Close the wiring chamber in a robot's elbow, and carry the socket where users plug in tool signals. Coordinates are rearward and upward, in mm, from the opening's lower front corner.

- The opening is 91 wide and 123 high, in a flat machined face with a thin rubber gasket.
- The housing has M5 threads at (−22, 167), (−22, 145), (−22, 125), (−6, 99), (−6, 1), (96, 1) and (96, 31).
- The socket is centred at (55, 83). Its body is 18 across, and its flange has four 3.4 mm holes on a 22 square.
- Two M5 posts for the socket's cover stand at (25, 53) and (85, 113).
- Plugs are pushed and pulled by hand. Coolant may splash the outside.
- The chamber must open for service.
- Quantity: 1,500 a year.

A flat lid with holes is laser work. I use 3 mm DC01 sheet, tumbled, tapped and painted against coolant. Three millimetres also gives six turns of M3 thread, so the socket screws straight into the plate and needs no nuts behind it.

The stepped outline spans 135 × 187 mm with 5 mm corners. It covers the opening and reaches forward to the upper screws.

Seven 5.5 mm holes take the M5 housing screws. A 19 mm hole passes the socket body with 0.5 mm of play all round. Two more 5.5 mm holes take the cover posts. Everything mounted on the plate comes away with it, so the chamber opens by seven screws.

The weak place is the opening's upper rear corner, about 92 mm from the nearest screw. There the gasket relies on the plate's stiffness, and it needs a splash test.

CAD program (CadQuery, mm):

```python
"""Side plate. x runs rearward and y upward; the opening's lower front corner is at (750, -177). The face at z = 0 lies on the gasket."""

import cadquery as cq

CLEAR = {5: 5.5}

SIDE_OUTLINE = [(716, 3), (790, 3), (790, -22), (851, -22), (851, -184), (739, -184), (739, -84), (716, -84)]
SIDE_HOLES = [(728, -10), (728, -32), (728, -52), (744, -78), (744, -176), (846, -176), (846, -146)]
SIDE_THICK = 3
TOOL_SOCKET = (805, -94)
SOCKET_COVER_HOLES = [(-30, -30), (30, 30)]

radius = 5

piece = (
    cq.Workplane("XY")
    .polyline(SIDE_OUTLINE)
    .close()
    .extrude(SIDE_THICK)
    .edges("|Z")
    .fillet(radius)
)

piece = (
    piece.faces(">Z")
    .workplane(origin=(0, 0, 0))
    .pushPoints(SIDE_HOLES)
    .hole(CLEAR[5])
    .center(*TOOL_SOCKET)
    .hole(19)
    .pushPoints(SOCKET_COVER_HOLES)
    .hole(CLEAR[5])
    .rarray(22, 22, 2, 2)
    .hole(3)
)

result = piece
```
